This part carries the rack drive of a carousel autosampler and closes the opening in the machine's floor from below, where only 12 mm are free above the bench; 1,500 a year. From the rack's axis, the opening is a radius of 105 mm with an arm 102 wide to x 140, with M4 threads round it on radius 112 (60° to 300°, every 60°) and at (147, ±40), and 4.2 mm dowel holes on radius 112 at 90° and 270°. On top stand a bearing housing (four M5 on radius 29.5 from 45°, 4 mm dowels at 90° and 270°) that passes on 35 N m of tilt, a motor bracket (M4 at x 97.7 and 121.7, y ±40) that must shift 3 mm each way along x to tension a belt, and a sensor bracket (M4 screws from above at (17 and 29, -87.5)); a 40 mm shaft nut on the axis and the belt above (74, -32) must be reached from below.

Tilt from the rack has to cross this plate to the floor's edge, so stiffness settles it. 4 mm aluminium 5052 is nearly three times as stiff in bending as 2 mm stainless (69 x 4³ against 193 x 2³) at two thirds of the mass. With screw heads under it, it still stays clear of the bench.

It is laser-cut to the opening's outline plus a 14 mm lap, which takes the seven screws. Two 4 mm holes are reamed for dowels that stay in the plate, so the drive returns to within 0.1 mm of its place.

The motor bracket's four holes are slots with 6 mm between end centres: slacken the screws from below, slide the motor, tighten. A 10 mm hole under the belt's span lets a hook pluck it to judge tension. The 46 mm centre hole passes the shaft nut and its spanner. Two press nuts take the sensor bracket's screws.

CAD program (CadQuery, mm):

```python
"""Drive plate. Two dowels place it on the chassis. The motor's bracket slides on its slots, so the belt is tensioned from below with nothing taken off."""

import math
import cadquery as cq

CLEAR = {4: 4.5, 5: 5.5}
CLINCH_HOLE = 5.4


def polar(r, angle):
    return r * math.cos(math.radians(angle)), r * math.sin(math.radians(angle))


def corners(x, y, about=(0, 0)):
    return [(about[0] + i * x, about[1] + j * y) for j in (-1, 1) for i in (-1, 1)]


DRIVE_T, DRIVE_R, DRIVE_ARM, DRIVE_LAP, NUT_ACCESS = 4, 105, (140, 51), 14, 46
DRIVE_SCREWS = [polar(DRIVE_R + DRIVE_LAP / 2, 60 * k) for k in range(1, 6)] + [(DRIVE_ARM[0] + DRIVE_LAP / 2, y) for y in (-40, 40)]
DRIVE_DOWELS = [polar(DRIVE_R + DRIVE_LAP / 2, a) for a in (90, 270)]
DOWEL_D = 4
DOWEL_HOLE = 4.2
HOUSING_SCREWS = [polar(29.5, 45 + 90 * k) for k in range(4)]
HOUSING_DOWELS = [polar(29.5, a) for a in (90, 270)]
MOTOR_X = 109.7
GAUGE_AT, GAUGE_HOLE = (74, -32), 10  # under the middle of a span: the belt is plucked through it
HAT_SLOT = 6
FORK_R = 85
FORK_T = 6
FORK_FEET, FORK_OFFSET = (14, 26), 2.5

HAT_FIXINGS = corners(12, 40, about=(MOTOR_X, 0))
FORK_FIXINGS = [(FORK_T / 2 + y, -FORK_R - FORK_OFFSET) for y in FORK_FEET]


def drive_outline(grow, thickness):
    """The opening in the chassis, or grown by its lap the drive plate."""
    r, half = DRIVE_R + grow, DRIVE_ARM[1] + grow
    neck = math.sqrt(r ** 2 - half ** 2)
    arm = (
        cq.Workplane("XY")
        .box(DRIVE_ARM[0] + grow, 2 * half, thickness, centered=(False, True, False))
        .edges("|Z and >X")
        .fillet(4 + grow)
    )
    return (
        cq.Workplane("XY")
        .circle(r)
        .extrude(thickness)
        .union(arm)
        .edges("|Z")
        .edges(cq.selectors.BoxSelector((neck - 1, -half - 1, -1), (neck + 1, half + 1, thickness + 1)))
        .fillet(6)
    )


plate = drive_outline(DRIVE_LAP, DRIVE_T).faces(">Z").workplane(origin=(0, 0, 0))

for places, d in (
    ([(0, 0)], NUT_ACCESS),
    ([GAUGE_AT], GAUGE_HOLE),
    (FORK_FIXINGS, CLINCH_HOLE),
    (DRIVE_SCREWS, CLEAR[4]),
    (HOUSING_SCREWS, CLEAR[5]),
    (HOUSING_DOWELS, DOWEL_HOLE),
    (DRIVE_DOWELS, DOWEL_D),
):
    plate = plate.pushPoints(places).hole(d)

plate = plate.pushPoints(HAT_FIXINGS).slot2D(HAT_SLOT + CLEAR[4], CLEAR[4]).cutThruAll()

result = plate
```
